A spraying drone stands on two bent tube hoops. Two crossbars tie the hoops together, and this piece joins a bar's end to a leg.

Requirements, measured from the leg's axis:
- The leg is a straight aluminium tube there, 22 mm outside. Its lower end is bent and a socket is already fitted at its top, so nothing can be threaded onto it.
- The crossbar is a 14 mm aluminium tube with 1.5 mm walls. It ends 15 mm from the leg's axis.
- The bar leans up the leg from square by 6.3° at the front pair of legs and 5.4° at the rear pair. One piece must suit both.
- Both tubes may be cross-drilled up to 3.2 mm.
- When one side lands first with 510 N, the hoop's lean of 6.5° pushes each of its two feet outward with about 29 N. The bars sit about 0.6 of the way up the legs, so the lever about a leg's top makes that up to about 80 N of pull in each bar.
- It meets mud, pesticide and hose water.
- Volume: 20,000 a year.

Since the leg can't be threaded through anything, I give the piece a half-round saddle that is laid against it from the side. It is injection-moulded in PA6-GF30: 80 N is little, some 5 MPa where the bar's bolt bears on the socket, and 20,000 a year pays for the tool.

The saddle is about 50 mm long with a 3 mm wall. Two M3 screws, 18 mm either side of the bar, hold it through the leg, and bosses give their nuts a flat seat.

The bar's socket is 21 mm deep and tilted by 5.85°, midway between the two angles. Each bar is then less than half a degree off. The bore starts at 14.25 mm and opens toward its mouth by 0.6° of draft, which takes up that error and frees the core. Its wall is 2.5 to 3 mm. A third M3 bolt crosses socket and bar, so the pull doesn't rely on grip. The screw holes are drilled after moulding.

CAD program (CadQuery, mm):

```python
"""Crossbar tee."""

import cadquery as cq

LEG_D = 22
BAR_D = 14
BAR_END = 15
TEE_SKEW = 5.85
TEE_SCREW_X = 18
TEE_BOSS = 14.5
TEE_PIN_Z = 27
SIDES = (1, -1)


def skewed(body):
    """A body drawn upright, leant over into the frame of the bar's socket."""
    return body.rotate((0, 0, 0), (0, 1, 0), TEE_SKEW)


screws = [(s * TEE_SCREW_X, 0) for s in SIDES]

# Half-round saddle, with its ends square to the socket
saddle_r = LEG_D / 2 + 3
saddle = (
    cq.Workplane("YZ")
    .moveTo(-saddle_r, 0)
    .threePointArc((0, saddle_r), (saddle_r, 0))
    .close()
    .extrude(30, both=True)
)
ends = skewed(cq.Workplane("XY", origin=(0, 0, -4)).rect(50, 40).extrude(24, taper=2))

# Socket and screw bosses
socket = skewed(cq.Workplane("XY", origin=(0, 0, 5)).circle(20.6 / 2).extrude(31, taper=0.75))
bosses = (
    cq.Workplane("XY", origin=(0, 0, 8))
    .pushPoints(screws)
    .circle(11 / 2)
    .extrude(TEE_BOSS - 8, taper=14)
)

# Groove for the leg, and the bore for the bar, which widens toward its mouth
tee_groove = cq.Workplane("YZ").circle(LEG_D / 2).extrude(40, both=True)
bar_bore = skewed(
    cq.Workplane("XY", origin=(0, 0, BAR_END - 0.2))
    .circle((BAR_D + 0.25) / 2)
    .extrude(37 - (BAR_END - 0.2), taper=-0.6)
)

# Drilled holes
screw_holes = cq.Workplane("XY").pushPoints(screws).circle(3.4 / 2).extrude(TEE_BOSS + 1)
pin_hole = skewed(
    cq.Workplane("XZ", origin=(0, 0, TEE_PIN_Z)).circle(3.2 / 2).extrude(12, both=True)
)

result = (
    saddle.intersect(ends)
    .union(socket)
    .union(bosses)
    .cut(tee_groove)
    .cut(bar_bore)
    .cut(screw_holes)
    .cut(pin_hole)
)
```
